A pool robot is too heavy at the front under water. Please design a float for the hollow in its nose that gives at least 6 N of lift, at depths down to 3 m.

Datum: x from the centre plane, y rearward, z up from the floor, in mm. The float stands on ribs at z 120 and is held down by ribs at z 200. Upstands at y 11.3, 14 high, stop it from sliding back. The body's inside leaves x ±156 and y from −33 at z 120, and x ±141.5 and y from −15.3 at z 200, with front corners of about R44 there. Another rib stands at y 54. Two more, at x ±104, reach back from the front wall to y −21.8, up to z 132.5.

Two posts pass through at (±106, 14), 13.8 across at z 120 and 11 at z 200. A filter basket, 232 wide, begins at y 19; water leaves through its front, so keep 8 clear there. Chlorinated water. 20,000 a year.

Six newtons of lift need a little over 0.6 litre. The piece has about 0.8 litre, which leaves room for the foam's own weight and for some squeeze at depth. At 3 m the water presses with 0.3 bar, which can take over a fifth off a soft foam and leave just under 6 N. So the float is of closed-cell expanded polypropylene of 60 g/l, moulded to shape: it weighs 0.05 kg, loses no more than a few per cent of its volume at 3 m, and keeps about 7 N of lift. It takes up hardly any water, and a moulding can follow the leaning nose.

The float is 80 high, the full distance between the two sets of ribs, so it needs no fastener. It forms a U: a bar across the nose and two short arms that run back beside the basket to y 50. The outline shrinks from 308 wide at the foot to 282 at the top, as the body does. The cut-out's front edge lies at y 11 or less, which keeps 8 free before the filter and lets the upstands stop the float. The holes for the posts are 15 at the foot and widen upward, so the float drops over them from above.

The part in CadQuery (millimetres):

```python
"""Nose float."""

import math
import cadquery as cq

DRAFT = 1
SIDES = (1, -1)  # left, right
FRONT_TOWER, FRONT_TOWER_Z = (106, 14), 200
NOSE_FLOAT = {120: (154, -27, 50, 46, 3, 1000), FRONT_TOWER_Z: (141, -15, 50, 44, 3, 1300)}  # its outline at two heights
NOSE_GAP = 8  # between it and the basket's front mesh
BASKET = (116, 19, 175, 32, 12)  # half width, front y, rear y, front and rear radius at its mouth


def polar(r, angle):
    return r * math.cos(math.radians(angle)), r * math.sin(math.radians(angle))


def both(x, y):
    return [(s * x, y) for s in SIDES]


def plan(workplane, half, front, rear, r_front, r_rear, bow):
    """A rounded outline, symmetric about x = 0; its front is bowed with the radius bow."""
    turn = math.degrees(math.asin((half - r_front) / (bow - r_front)))
    fore = (half - r_front, front + bow - polar(bow - r_front, turn)[0])
    aft = (half - r_rear, rear - r_rear)
    arcs = [(fore, r_front, a) for a in (turn - 90, -45, 0)] + [(aft, r_rear, a) for a in (0, 45, 90)]
    right = [(c[0] + polar(r, a)[0], c[1] + polar(r, a)[1]) for c, r, a in arcs]
    p = right + [(-x, y) for x, y in reversed(right)]
    return (
        workplane.moveTo(*p[11])
        .threePointArc((0, front), p[0])
        .threePointArc(p[1], p[2])
        .lineTo(*p[3])
        .threePointArc(p[4], p[5])
        .lineTo(*p[6])
        .threePointArc(p[7], p[8])
        .lineTo(*p[9])
        .threePointArc(p[10], p[11])
        .close()
    )


foot, top = NOSE_FLOAT
foam = plan(cq.Workplane("XY", origin=(0, 0, foot)), *NOSE_FLOAT[foot])
foam = plan(foam.workplane(offset=top - foot), *NOSE_FLOAT[top]).loft(ruled=True)

half, front, rear = BASKET[0] + 1, BASKET[1] - NOSE_GAP, 120
recess = (
    cq.Workplane("XY", origin=(0, (front + rear) / 2, foot))
    .sketch()
    .rect(2 * half, rear - front)
    .vertices()
    .fillet(30)
    .finalize()
    .extrude(top - foot, taper=-DRAFT)
)
foam = foam.cut(recess)

for x, y in both(*FRONT_TOWER):
    foam = foam.cut(cq.Workplane("XY", origin=(x, y, foot)).circle(15 / 2).extrude(top - foot, taper=-DRAFT))

result = foam
```
